- Ties the tops of the two upright shafts that guide a plate reader's optical head, and keeps them parallel. 200 a year.
- Datum: deck top, midway between the shafts. They are 16 mm h6, hardened, 260 mm apart and end 232 mm up.
- It goes on last, after the head's bushes have set the shafts' distance, and must come off for service without leaving play.
- In the shafts' plane it holds a 6 x 30 mm stop pin, 113 mm right, tip 167 mm up, and an M6 x 0.75 sensor 25 mm long, 113 mm left, tip 168.5 mm up.
- If the step count is lost, the lift screw drives the head against the pin: 420 N mm / (3.5 mm x tan 13.7°) = 490 N.
- It also stores an M4 x 50 transport screw, threaded to its head.
- Room: 28 mm in front of the shafts' plane, 60 mm behind.

The shafts need a stiff tie that grips without play and still comes off. I use a 306 mm length of 30 x 40 mm 6061 bar, sawn, then drilled and reamed. Its 40 mm depth holds each shaft over 2.5 diameters, which keeps them square to the bar.

Each 16.03 mm bore is slit to the bar's end, and an M5 screw draws it shut. The right end carries most of the stop load, 490 x 243 / 260 = 458 N. At 3 N m the screw pulls 3 / (0.2 x 0.005) = 3000 N, and two faces at a friction of 0.15 hold 900 N.

Wide 9 mm bores from above shorten the sensor's thread and the pin's reamed seat to about 14 mm. One from below leaves about 10 mm of thread to tap for the transport screw, in place of 40 mm. It saves no turns: threaded to its head, the screw is turned in over its whole 50 mm either way. The bar stays bare, so the reamed holes need no masking.

The part in build123d (millimetres):

```python
"""Bridge. A deep bar whose slit ends are drawn shut on the guide shafts.

z = 0 is the bar's underside, 185 above the deck top; the shafts' plane is y = 140, and the front lies toward -y.
"""

from build123d import *

PIN_SEAT = 5.98
COLUMNS, LIFT = [(-130, 140), (130, 140)], (0, 140)
SHAFT_D = 16
BRIDGE_H = 40
BRIDGE_W = 30
BRIDGE_HALF = 153
BRIDGE_SLIT = 2
PINCH_X = 145
PINCH_SUNK = 5
LIFT_SENSOR = (-113, 140)
LIFT_STOP = (113, 140)
LOCK_PARK = (-25, 140)
CLEAR = {3: 3.4, 4: 4.5, 5: 5.5, 6: 6.6, 8: 8.4}
WAYS = {"+z": (0, 0, 0), "-z": (180, 0, 0), "+x": (0, 90, 0), "-x": (0, -90, 0), "+y": (-90, 0, 0), "-y": (90, 0, 0)}


def at(x, y, z, way="+z", turn=0):
    """A place whose z axis points that way."""
    return Location((x, y, z), WAYS[way]) * Rot(0, 0, turn)


def on(z, points, way="+z"):
    return [at(x, y, z, way) for x, y in points]


def raised(places, z):
    return [place * Pos(0, 0, z) for place in places]


def slab(x0, x1, y0, y1, z0, z1, r=0):
    """A block between limits, its upright edges rounded by r."""
    with BuildPart() as block:
        with BuildSketch(Plane.XY.offset(z0)), Locations(((x0 + x1) / 2, (y0 + y1) / 2)):
            RectangleRounded(abs(x1 - x0), y1 - y0, r) if r else Rectangle(abs(x1 - x0), y1 - y0)
        extrude(amount=z1 - z0)
    return block.part


def rods(places, d, length):
    """Cylinders that run in from each place, against its z axis."""
    return [place * Solid.make_cylinder(d / 2, length, Plane.XY.offset(-length)) for place in places]


def drilled(places, d, depth):
    """Blind holes that end in the drill's point."""
    point = Solid.make_cone(0, d / 2, 0.3 * d, Plane.XY.offset(-depth - 0.3 * d))
    return rods(places, d, depth) + [place * point for place in places]


def cut(*tools):
    for tool in tools:
        add(tool, mode=Mode.SUBTRACT)


PINCH_SEATS = [at(x, LIFT[1] - BRIDGE_W / 2 + PINCH_SUNK, BRIDGE_H / 2, "-y") for x in (-PINCH_X, PINCH_X)]


def make_bridge_blank():
    with BuildPart() as bridge:
        add(slab(-BRIDGE_HALF, BRIDGE_HALF, LIFT[1] - BRIDGE_W / 2, LIFT[1] + BRIDGE_W / 2, 0, BRIDGE_H))
        cut(rods(on(BRIDGE_H, COLUMNS), SHAFT_D + 0.03, BRIDGE_H), drilled(on(BRIDGE_H, [LIFT_SENSOR, LIFT_STOP]), 9, BRIDGE_H - 15))
        cut(rods(on(BRIDGE_H, [LIFT_SENSOR]), 6, BRIDGE_H), rods(on(BRIDGE_H, [LIFT_STOP]), PIN_SEAT, BRIDGE_H))
        cut(rods(on(BRIDGE_H, [LOCK_PARK]), 4, BRIDGE_H), drilled(on(0, [LOCK_PARK], "-z"), 9, BRIDGE_H - 12))
    return bridge.part


with BuildPart() as bridge:
    add(make_bridge_blank())
    cut([slab(s * COLUMNS[1][0], s * BRIDGE_HALF, LIFT[1] - BRIDGE_SLIT / 2, LIFT[1] + BRIDGE_SLIT / 2, 0, BRIDGE_H) for s in (-1, 1)])
    cut(rods(raised(PINCH_SEATS, PINCH_SUNK), 10, PINCH_SUNK), rods(PINCH_SEATS, CLEAR[5], BRIDGE_W / 2 - PINCH_SUNK), rods(PINCH_SEATS, 5, BRIDGE_W))

result = bridge.part
```
